- Job: cap the drilled neck of a wooden handle so that the wood doesn't split when someone leans on the drum above.
- Datum: the plane on which the shaft's 5.2 mm collar rests, square to the axis.
- Wood: a tenon 10.9 mm across from 1.3 to 9 mm below the datum, then a shoulder 12.8 mm across.
- Shaft: a 4.2 mm tail passes down the axis into the wood.
- Above the datum, a bearing ring 9 mm across turns at 1.5 mm and a hub 10.5 mm across at 2.5 mm. Nothing may rise to them.
- Load: 100 N sideways on the drum, 25 mm above the datum.
- It is in plain sight and gets touched by sweaty fingers.
- 20,000 a year.

A closed ring round the tenon takes the splitting force as hoop tension, so this is a cup with its floor upward. It is turned from brass C360 bar, then plated gold and lacquered with the glue faces masked.

The bore is 11 mm, which leaves 0.05 mm of glue a side, and a 0.3 mm chamfer leads the tenon in. The wall is 1 mm. That makes the outside 13 mm, 0.1 mm proud of the wood all round, so the wood's edge is covered.

The floor is 1 mm thick and clears the tenon's end by 0.3 mm, so the cup seats on the shoulder. Its 4.5 mm hole passes the shaft's tail but not the collar, which overlaps it by 0.35 mm a side and traps the cup on the handle. The outer top edge is rounded 0.9 mm for the fingers.

CAD program (FreeCAD, mm):

```python
"""Ferrule."""

import FreeCAD as App
import Part
from FreeCAD import Vector

EDGE = 0.3  # chamfer of turned pieces
FERRULE_D, FERRULE_H, FERRULE_EDGE = 13, 9, 0.9
FERRULE_BORE = 11
FERRULE_END = 1
FERRULE_HOLE = 4.5

bottom = Vector(0, 0, -FERRULE_H)

ferrule = Part.makeCylinder(FERRULE_D / 2, FERRULE_H, bottom)
top_edges = [e for e in ferrule.Edges if e.BoundBox.ZMin > -FERRULE_H / 2]
ferrule = ferrule.makeFillet(FERRULE_EDGE, top_edges)

bore = Part.makeCylinder(FERRULE_BORE / 2, FERRULE_H - FERRULE_END, bottom)
hole = Part.makeCylinder(FERRULE_HOLE / 2, FERRULE_H + 1, bottom)
chamfer = Part.makeCone(FERRULE_BORE / 2 + EDGE, FERRULE_BORE / 2, EDGE, bottom)
ferrule = ferrule.cut(bore).cut(hole).cut(chamfer).removeSplitter()

result = ferrule
Part.show(result)
```
